- Spreads purified water over the glass along a 1,200 mm brush.
- Datum: the middle of the hood, whose end walls are 1,242 mm apart inside. The pipe is fixed to one wall and must be free to slide at the other. Closing plugs add 3 mm at each end.
- Feed: a 10 mm tube enters 75 mm from the datum towards the fixed end, 147° round from the spray direction.
- Nozzles: 80° flat fans, 0.8 l/min each at 3 bar, on stems 7.9 mm across. Their tips are 138 mm above the glass when the brush just touches it. The pipe sinks with the brush, and at the deepest working setting, bristles 10 mm into the glass, the tips are at 123 mm.
- Pressure: up to 8 bar.
- The glass must be wetted without gaps.
- Yearly need: 100.

At the deepest setting each fan covers 2 × 123 × tan 40° = 206 mm of glass. At a pitch of 200 mm the fans overlap by 6 mm, and six of them wet 1,206 mm, just enough for the brush. There is little to spare: fans narrower than 78° no longer meet, so the nozzles need their 3 bar.

The pipe is 304 stainless tube, 16 × 2 mm, sawn and drilled in a jig. Stainless stands purified water without a coating, and plugs and stems can be brazed in. Pressure matters little: 0.8 × 6 / 2 = 2.4 MPa in the wall. The 12 mm bore is there for even flow. Six nozzles at 8 bar pass about 7.8 l/min, which even undivided moves at only 1.2 m/s, so the last nozzle gets nearly the same pressure as the first.

The tube is cut to 1,233 mm. With its plugs it measures 1,239 mm and has 3 mm to slide. Six 8 mm holes take the nozzle stems, and one 10.1 mm hole takes the feed.

CAD program (OpenSCAD, mm):

```openscad
// Spray pipe.

$fn = 96;

PLATE = 4;
HOOD_L = 1250;
HOOD_FACETS = [[40, 90], [120, 34], [124, -7], [122, -55], [61, -90]];  // width and heading of each flat of the hood's section
INSIDE_L = HOOD_L - 2 * PLATE;
INLET_Y = -75;
PIPE_D = 16;
PIPE_WALL = 2;
NOZZLES = 6;
NOZZLE_PITCH = 200;
FEED_HOLE = 10.1;
PIPE_FLOAT = 3;
JET = -88;
BOSS_HOLE = 8;
eps = 0.01;

FALL = HOOD_FACETS[3][1];
NOZZLE_YS = [for (k = [0 : NOZZLES - 1]) (k - (NOZZLES - 1) / 2) * NOZZLE_PITCH];

// Radial hole at y, entering the pipe from the side that faces angle in XZ
module hole(y, angle, d, depth) {
    translate([0, y, 0])
        rotate([0, 90 - angle, 0])
            translate([0, 0, PIPE_D / 2 - depth])
                cylinder(d = d, h = depth + eps);
}

module pipe() {
    difference() {
        translate([0, -PIPE_FLOAT / 2, 0])
            rotate([90, 0, 0])
                linear_extrude(height = INSIDE_L - PIPE_FLOAT - 6, center = true)
                    difference() {
                        circle(d = PIPE_D);
                        circle(r = PIPE_D / 2 - PIPE_WALL);
                    }

        hole(INLET_Y, FALL + 180, FEED_HOLE, PIPE_D / 2 - 2);

        for (y = NOZZLE_YS)
            hole(y, JET, BOSS_HOLE, PIPE_D / 2);
    }
}

pipe();
```
